A centrifuge rotor sits on its motor's cone, and one nut must clamp it there at 5 N m, stay with the rotor when it is lifted out, and push it off the cone as it is undone. Taking the hub's flat seat as datum, the nut works in a 17 mm well that is open at 36 mm; a 9.5 mm bore leads down from the seat, the motor shaft's M8 x 1.25 thread rises 10 mm above it, and a snap ring with a 14.3 mm opening, 1.8 mm wide radially, is fitted in the well 7 mm up, after the nut. The user turns it from above with an 8 mm hexagon key, it goes through the autoclave at 121 °C with the rotor, and 2,000 are made a year.

To clamp, stay captive and jack the rotor off, the nut needs a collar under the snap ring. The collar is 16.6 mm across and 6 mm high, so the nut can rise 1 mm before it lifts the ring and the rotor with it. Above it, the body is 13 mm across, so that the ring can slide down over it to its groove. A 14 mm body would pass through the ring once that sits there, but the ring could not get there: squeezed into the 17 mm well, it closes to 17 - 2 x 1.8 = 13.4 mm, 0.6 mm too tight. The 13 mm body still leaves 1.8 mm of wall outside the socket's corners.

At 5 N m the clamping force is about 5 / (0.2 x 0.008) = 3.1 kN.  If the cone needed as much to let go, the ring would press on the collar with 3,100 / 56 = 55 MPa.

The M8 thread is 14 mm long, so it takes all 10 mm of the shaft's. Above it the bore opens to 8.2 mm, up to a hexagon socket 8.1 mm deep. The nut is 36 mm long, which brings the socket level with the well's mouth.

It is turned from 303 stainless, which bears the autoclave uncoated, then tapped and broached.

CAD program (build123d, mm):

```python
"""Rotor nut. Captive under a snap ring in the hub: undone, its collar draws the rotor off the cone."""

from build123d import *

CUT = Mode.SUBTRACT
HUB_H = 70
NUT_SEAT = 34


def outline(*corners):
    """A face through corners (u, v) or (u, v, radius)."""
    with BuildSketch() as s:
        Polygon(*[c[:2] for c in corners], align=None)
        for u, v, r in (c for c in corners if len(c) == 3):
            fillet(s.vertices().sort_by_distance((u, v, 0))[0], r)
    return s.sketch


def turned(*corners):
    """A body of revolution about Z from corners (r, z) or (r, z, radius)."""
    with BuildPart() as p:
        with BuildSketch(Plane.XZ):
            add(outline(*corners))
        revolve(axis=Axis.Z)
    return p.part


NUT_D, NUT_L, NUT_COLLAR, NUT_THREAD, NUT_HEX = 13, HUB_H - NUT_SEAT, (16.6, 6), 14, 8.1  # the snap ring, squeezed into the well, slides down over NUT_D

r, (collar, high) = NUT_D / 2, NUT_COLLAR
with BuildPart() as p:
    add(turned((4, 0), (collar / 2, 0), (collar / 2, high), (r, high), (r, NUT_L - 0.5), (r - 0.5, NUT_L), (5, NUT_L), (4.1, NUT_L - 0.9), (4.1, NUT_THREAD), (4, NUT_THREAD)))
    with BuildSketch(Plane.XY.offset(NUT_L)):
        RegularPolygon(NUT_HEX / 2, 6, major_radius=False)  # for an 8 mm key, ISO 2936
    extrude(amount=-NUT_HEX, mode=CUT)

result = p.part
```
